A robot's waist must turn 180° to either side and be stopped about 1° later, so its stop has to give way once the arm passes the middle. This part is pushed along a greased way in the fixed base by a dog on the turning frame. Measured from the middle of the way's floor, the waist axis is 441 mm inward. The way is 70 mm wide, 224 mm long across that radius and 51 mm high under its cover. The dog is 24 mm wide, its tip runs at a radius of 397 mm, and it spans 22 to 47 mm above the floor. A sill 20 mm high lies between dog and way. A polyurethane buffer, 62 by 46 mm and 44 mm long with one M10 screw, goes on each end of the part. The dog pushes with up to 25 kN. We need 300 a year.

At 180.9° the dog stands about 6 mm past the middle line, and half its width plus half of my nose lie between the two centres. With a nose 30 mm wide that is 12 + 15 + 6 = 33 mm of travel. A body 70 mm long gives just that: (224 − 70) / 2 − 44 = 33 mm.

The body is 69.6 mm wide and 50 mm high, so it slides freely. The nose starts 22 mm up, 2 mm over the sill, and reaches in to a radius of 372 mm, where its flat flank overlaps the dog by 25 mm. The push acts about 22 mm from the nose's root: 25,000 × 22 / (28 × 30² / 6) = 131 MPa. A blow at speed is harder than that, so I take tempered 42CrMo4.

It is milled from a squared block. Cutters leave round corners beside the nose, and each end gets one M10 thread, 20 mm deep. It is blackened, which adds no thickness to the sliding faces.

The part in FreeCAD (millimetres):

```python
"""Stop slider."""

import math
import FreeCAD as App
import Part
from FreeCAD import Vector

PITCH = {3: 0.5, 4: 0.7, 5: 0.8, 6: 1, 8: 1.25, 10: 1.5, 12: 1.75, 16: 2, 20: 2.5, 24: 3}
BOX_H = 356
STOP_X = 441
STOP_Z = 327
STOP_FLOOR = 305
STOP_WAY, STOP_BLOCK = (70, 224), 70  # its way in the base, and its length along it
STOP_NOSE = (372, 30)
Y, Z = Vector(0, 1, 0), Vector(0, 0, 1)


def flat(at, up, length, width, height, corner=10):
    """An oblong milled face: all that stands over the plane goes."""
    low = at.z if up.z > 0 else at.z - height
    tool = Part.makeBox(length, width, height, Vector(at.x - length / 2, at.y - width / 2, low))
    uprights = [e for e in tool.Edges if e.BoundBox.ZLength > height / 2]
    return tool.makeFillet(corner, uprights)


def tapped(at, up, d, depth):
    """Threaded holes, drilled three pitches deeper than they are tapped."""
    pitch = PITCH[d]
    r, core, floor = d / 2, (d - pitch) / 2, depth + 3 * pitch
    thread = Part.makeCylinder(r, depth, at, -up)
    drill = Part.makeCylinder(core, floor, at, -up)
    point = Part.makeCone(core, 0, core * math.tan(math.radians(20)), at - up * floor, -up)
    return thread.multiFuse([drill, point])


SLIDER_H, SLIDER_HALF = BOX_H - STOP_FLOOR - 1, STOP_WAY[0] / 2 - 0.2


def stop_slider_blank():
    return block(STOP_NOSE[0] - STOP_X, SLIDER_HALF, -STOP_BLOCK / 2, STOP_BLOCK / 2, 0, SLIDER_H)


def stop_slider_cuts():
    """Its nose, toward -x, reaches over the sill of its way"""
    return [
        # flanks of the nose
        *[flat(Vector(-SLIDER_HALF - 25, side * (STOP_NOSE[1] / 2 + 18), STOP_Z - STOP_FLOOR - 1), Z, 50, 36, SLIDER_H, 6) for side in (1, -1)],
        # under the nose
        flat(Vector(-SLIDER_HALF - 22, 0, STOP_Z - STOP_FLOOR), -Z, 44, STOP_BLOCK + 24, SLIDER_H),
        # buffer screws
        *[tapped(Vector(0, side * STOP_BLOCK / 2, SLIDER_H / 2), Y * side, 10, 20) for side in (1, -1)],
    ]


def block(x0, x1, y0, y1, z0, z1):
    return Part.makeBox(x1 - x0, y1 - y0, z1 - z0, Vector(x0, y0, z0))


piece = stop_slider_blank()
for feature in stop_slider_cuts():
    piece = piece.cut(feature)

result = piece.removeSplitter()
Part.show(result)
```
